A rib is needed to hold the foremost part of a parade lion's thin stainless flank in shape; one serves each side, so 24 a year. In its plane, in mm out from the centre line and up from the floor, the skin's middle runs through (240, 1808), (359, 1668), (413, 1590), (418, 1255), (398, 1091), (369, 990), (233, 870) and (215, 853), with a welded seam at each corner between the ends. The rib hangs from the underside of a stainless strip at 1,792 mm that ends 238 mm out; the frame's tubes reach 195 mm out near the top and 320 mm between 1,143 and 1,184 mm; and a belly panel 210 mm out closes the bottom. A spectator may push on the flank with 200 N, about 370 mm below the strip.

The rib follows the skin from the strip down to the belly, so I cut it in one piece from flat 2 mm stainless 304, which welds to the skin with the same filler. A left rib turned over is the right one.

Its outer edge is a row of straight lines just inside the facets. At every seam it steps back for about 10 mm each side, so the beads inside the skin do not hold it off. The inner edge lies 45 mm in from the corners. That leaves more than 35 mm to the frame at its widest, so the half skin can be closed from the side.

The top is cut level at 1,792 mm and starts 200 mm out, 5 mm clear of the frame. It meets the strip over 38 mm. Taking the push alone, that joint sees 74 N m and 154 MPa, against 210 for 304; the skin shares it in practice.

The model, in CadQuery:

```python
"""Torso rib 1. Half a torso rib; it hangs by its top from the stainless strip. Drawn flat: x runs out from the centre line, y up from the floor."""

import cadquery as cq

PIVOT_Z = 1220
RAIL_X = 175
UP = 40
DECK_Z = 1800
DECK_T = 5
COAMING_T = 3
BEARER_TOP = DECK_Z - DECK_T - COAMING_T
SHEET = 0.8  # mirror sheet
RIB_T = 2
RIB_W = 45
RIB_Y = 180
TORSO_CORNERS = dict(
    a5=(215, -260, 790), b1=(240, 120, 1810), b2=(415, 38, 1605), b3=(421, -11, 1295), b4=(384, 52, 985), b5=(215, 120, 845),
    c1=(240, 480, 1800), c2=(408, 441, 1561), c3=(416, 338, 1222), c4=(332, 503, 1004), c5=(215, 480, 895), s3=(390, -343, 1070))
# The facets that the rib crosses, from the top down
TORSO_FACETS = "b2 c1 b1, c2 c1 b2, b3 c3 c2 b2, b3 s3 b4 c3, c4 c3 b4, b4 a5 b5 c4, c5 c4 b5"


def ring(points):
    """Each point with the next, all round."""
    return list(zip(points, [*points[1:], points[0]]))


def section(y):
    """The facets that the plane at y crosses, from the top down: the normal of each and the two ends of its cut."""
    chain = []
    for facet in TORSO_FACETS.split(","):
        points = [cq.Vector(*TORSO_CORNERS[c]) for c in facet.split()]
        normal = sum((a.cross(b) for a, b in ring(points)), cq.Vector()).normalized()
        ends = {}
        for p, q in ring(points):
            if (p.y - y) * (q.y - y) < 0:
                ends[q.y > y] = p + (q - p) * ((y - p.y) / (q.y - p.y))
        chain.append((normal, ends[False], ends[True]))
    return chain


def former_edges(y, middle_z):
    """A former's edge against the skin, notched at each seam to clear its weld, and its free inner edge."""

    def flat(p):
        return cq.Vector(p.x, p.z)

    def inward(p, by):
        return p + (cq.Vector(0, middle_z) - p).normalized() * by

    chain = [(normal, flat(p), flat(q)) for normal, p, q in section(y)]
    outer, inner = [inward(chain[0][1], 6)], [inward(chain[0][1], RIB_W)]
    for normal, p, q in chain:
        along, out = (q - p).normalized(), flat(normal)
        back = out.normalized() * ((SHEET / 2 + RIB_T / 2 * abs(normal.y) + 0.02) / out.Length)
        if (q - p).Length > 40:
            outer += [p + along * 10 - back, q - along * 10 - back]
            inner.append(inward(q, RIB_W))
        outer.append(inward(q, 6))
    return [(p.x, p.y) for p in outer], [(p.x, p.y) for p in inner]


outer, inner = former_edges(RIB_Y, PIVOT_Z + 80)
heel = RAIL_X + UP / 2 + 5
above_bearer = cq.Workplane("XY", origin=(0, BEARER_TOP, 0)).box(1000, 100, 10, centered=(True, False, True))

result = (
    cq.Workplane("XY")
    .polyline([*inner[1:], *reversed(outer), (heel, DECK_Z), (heel, BEARER_TOP - RIB_W)])
    .close()
    .extrude(RIB_T / 2, both=True)
    .cut(above_bearer)
)
```
